The floor of a robot arm's base carries the arm's column, a computer and a fan. Datum: the arm's vertical axis at the underside, y to the rear.

- Column flange, 3 mm thick: rests 45.5 mm up at (±35.5, ±17.5). Tapping screws 2.9 × 13, heads Ø5.5, go up through it into the cover.
- Computer: underside 8.6 mm up, M2.5 × 16 countersunk screws from below at (±24.5, 29.7) and (±24.5, −28.3).
- Mounting: M3 screws enter 5 mm from below at (±22, ±18).
- Toy-brick pins Ø4.8, which snap behind 6.2 mm of hole, at (±32, ±8).
- Fan 25 × 25 × 6, upright, lower edge 10 mm up, y from 36.8 to 42.8. A memory card is drawn out to the rear beneath it.
- Cover: 2 mm wall, outside radius 47.5, with a nose 61 wide to y = −56.
- Tipping moment 2.9 N m; 2,000 a year.

Nearly everything here is a support of a set height on one plate, so it is a single ABS moulding with a 2 mm floor.

The four column posts are hollow from below. A 13 mm screw can then sit 43 mm up, under a 2.5 mm top, and still reach the cover. The bore is 5.8 mm at its narrow end and lets the 5.5 mm head pass. Each post takes 2.9 / (2 × 0.035) = 41 N on 29 mm² of wall, about 1.4 MPa.

The computer stands on four bosses, countersunk below so that the underside stays flat. The M3 threads are inserts in 5.2 mm bosses. They go in from above and rest on a shoulder, so the screws pull them tighter.

The pin holes are 4.8 mm over a short land and slightly wider above it. Two ledges and corner guides hold the fan and leave the card's way free. A 2 mm rim inside the cover's wall centres it and is cut away at the front and at the card.

The part in FreeCAD (millimetres):

```python
"""Base floor."""

import math
import FreeCAD as App
import Part
from FreeCAD import Vector

WALL = 2
RIB_DRAFT = 0.5
RIB = 1.4
SEAT_LAND = 2.6
GAP = 0.2  # between the rim and the cover's wall
COLUMN_FOOT = 45.5
SUNK_HEAD = 2.24  # of an ISO 10642 screw's thread
BRICK_GRID = 8
BRICK_HOLE = 4.8
BRICK_LAND = 6.2
BASE_R = 47.5
BASE_BLEND = 14
NOSE = 56
NOSE_WIDE = 61
FLOOR = 2
CARD_NOTCH = (22, 10)  # the memory card is drawn out through it, under the fan
FAN_SIDE = 25
FAN_Y, FAN_Z, FAN_PLAY = 36.8, 22.5, 0.15  # the middle of its outlet face
POSTS = [(x, y) for x in (-35.5, 35.5) for y in (-17.5, 17.5)]  # clear of the computer's side sockets
POST_D, POST_BORE, POST_TOP = 9, 6.4, 2.5
MOUNT_HOLES = [(x, y) for x in (-22, 22) for y in (-18, 18)]  # M3, beside the posts that carry the column
MOUNT_BOSS = 5.2
BASE_BRICK_HOLES = [(x * BRICK_GRID, y * BRICK_GRID) for x in (-4, 4) for y in (-1, 1)]  # for mounting on toy-brick pins
PANEL_Y = -53.8  # front face of the port panel in the cover's nose
PI_LONG = 85
PI_Z = 8.6
PI_FRONT = PANEL_Y + WALL
PI_REAR = PI_FRONT + PI_LONG
PI_HOLES = [(x, PI_REAR - y) for x in (-24.5, 24.5) for y in (3.5, 61.5)]  # 58 x 49, M2.5


def slope(degrees):
    return math.tan(math.radians(degrees))


def mirrored(shape):
    return shape.mirror(Vector(0, 0, 0), Vector(1, 0, 0))


def fin(x0, x1, y0, y1, z0, z1, draft=RIB_DRAFT):
    """A rib that is thickest at its root z1, and has the given sizes at its tip z0."""
    levels = []
    for z in (z0, z1):
        run = abs(z - z0) * slope(draft)
        corners = [(x0 - run, y0 - run), (x1 + run, y0 - run), (x1 + run, y1 + run), (x0 - run, y1 + run)]
        levels.append(Part.makePolygon([Vector(x, y, z) for x, y in corners + corners[:1]]))
    return Part.makeLoft(levels, True, True)


def peg(x, y, d, z0, z1, draft=RIB_DRAFT):
    """A round boss or core pin: d across at z0, and wider toward z1."""
    height = abs(z1 - z0)
    place, way = Vector(x, y, z0), Vector(0, 0, math.copysign(1, z1 - z0))
    if not draft:
        return Part.makeCylinder(d / 2, height, place, way)
    return Part.makeCone(d / 2, d / 2 + slope(draft) * height, height, place, way)


def seat_hole(x, y, d, z0, z1):
    """A moulded hole that grips: true to size over a short land at z0, with draft beyond."""
    land = z0 + math.copysign(SEAT_LAND, z1 - z0)
    return peg(x, y, d, z0, land, 0).fuse(peg(x, y, d, land, z1))


def countersink(x, y, d, z):
    """The seat of an ISO 10642 screw whose head is flush at z and whose shank points up."""
    return Part.makeCone(SUNK_HEAD * d / 2, d / 2, (SUNK_HEAD - 1) * d / 2, Vector(x, y, z))


def base_plan():
    """The base's outline: a circle that blends into the port face."""
    reach = BASE_R + BASE_BLEND
    cx = NOSE_WIDE / 2 + BASE_BLEND  # centre of the right blend
    cy = -math.sqrt(reach**2 - cx**2)
    middle = (math.atan2(-cy, -cx) + math.pi) / 2
    right = [
        Vector(cx * BASE_R / reach, cy * BASE_R / reach, 0),
        Vector(cx + BASE_BLEND * math.cos(middle), cy + BASE_BLEND * math.sin(middle), 0),
        Vector(NOSE_WIDE / 2, cy, 0),
        Vector(NOSE_WIDE / 2, -NOSE, 0),
    ]
    left = [Vector(-p.x, p.y, 0) for p in right]
    edges = [
        Part.Arc(right[0], Vector(0, BASE_R, 0), left[0]).toShape(),
        Part.Arc(left[0], left[1], left[2]).toShape(),
        Part.LineSegment(left[2], left[3]).toShape(),
        Part.LineSegment(left[3], right[3]).toShape(),
        Part.LineSegment(right[3], right[2]).toShape(),
        Part.Arc(right[2], right[1], right[0]).toShape(),
    ]
    return Part.Face(Part.Wire(edges))


def rim_half():
    """The right half of the rim, from the nose to the card notch."""
    front, notch = -BASE_R + 16, CARD_NOTCH[0] / 2
    outer, inner = [
        (
            Vector(math.sqrt(r**2 - front**2), front, FLOOR),
            Vector(r, 0, FLOOR),
            Vector(notch, math.sqrt(r**2 - notch**2), FLOOR),
        )
        for r in (BASE_R - WALL - GAP, BASE_R - WALL - GAP - RIB)
    ]
    edges = [
        Part.Arc(*outer).toShape(),
        Part.LineSegment(outer[2], inner[2]).toShape(),
        Part.Arc(inner[2], inner[1], inner[0]).toShape(),
        Part.LineSegment(inner[0], outer[0]).toShape(),
    ]
    return Part.Face(Part.Wire(edges)).extrude(Vector(0, 0, 2))


def fan_guides():
    """Two ledges and corners in which the fan stands; the housing closes behind and above it."""
    side, front, ledge = FAN_SIDE / 2 + FAN_PLAY, FAN_Y - FAN_PLAY, FAN_Z - FAN_SIDE / 2
    levels = []
    for z in (FAN_Z, FLOOR):
        run = (FAN_Z - z) * slope(RIB_DRAFT)
        x0, x1, x2 = side - 3.5 - run, side - run, side + RIB + run
        y0, y1, y2 = front - 1.2 - run, front + run, front + 4 + run
        corners = [(x0, y0), (x2, y0), (x2, y2), (x1, y2), (x1, y1), (x0, y1)]
        levels.append(Part.makePolygon([Vector(x, y, z) for x, y in corners + corners[:1]]))
    corner = Part.makeLoft(levels, True, True)
    guide = corner.fuse(fin(side - 3.4, side - 3.4 + RIB, front - 1, front + 4, ledge, FLOOR))
    return [guide, mirrored(guide)]


floor = base_plan().extrude(Vector(0, 0, FLOOR))
rim = rim_half()  # the rim locates the housing
bosses = [peg(x, y, POST_D - 0.6, COLUMN_FOOT, FLOOR) for x, y in POSTS]
bosses += [peg(x, y, 6.5, PI_Z, FLOOR) for x, y in PI_HOLES] + [peg(x, y, 8, MOUNT_BOSS, FLOOR) for x, y in MOUNT_HOLES]
bosses += [peg(x, y, 7.4, BRICK_LAND, FLOOR) for x, y in BASE_BRICK_HOLES]
floor = floor.multiFuse([rim, mirrored(rim)] + bosses + fan_guides()).removeSplitter()

for x, y in BASE_BRICK_HOLES:
    floor = floor.cut(seat_hole(x, y, BRICK_HOLE, 0, BRICK_LAND))
for x, y in POSTS:
    floor = floor.cut(peg(x, y, POST_BORE - 0.6, COLUMN_FOOT - POST_TOP, 0))
    floor = floor.cut(peg(x, y, 3.3, COLUMN_FOOT, COLUMN_FOOT - POST_TOP - 1))
for x, y in PI_HOLES:
    floor = floor.cut(peg(x, y, 2.8, PI_Z, 0)).cut(countersink(x, y, 2.5, 0))
for x, y in MOUNT_HOLES:
    floor = floor.cut(peg(x, y, 3.3, 0, MOUNT_BOSS)).cut(seat_hole(x, y, 4, MOUNT_BOSS - 4, MOUNT_BOSS))

result = floor.removeSplitter()
Part.show(result)
```
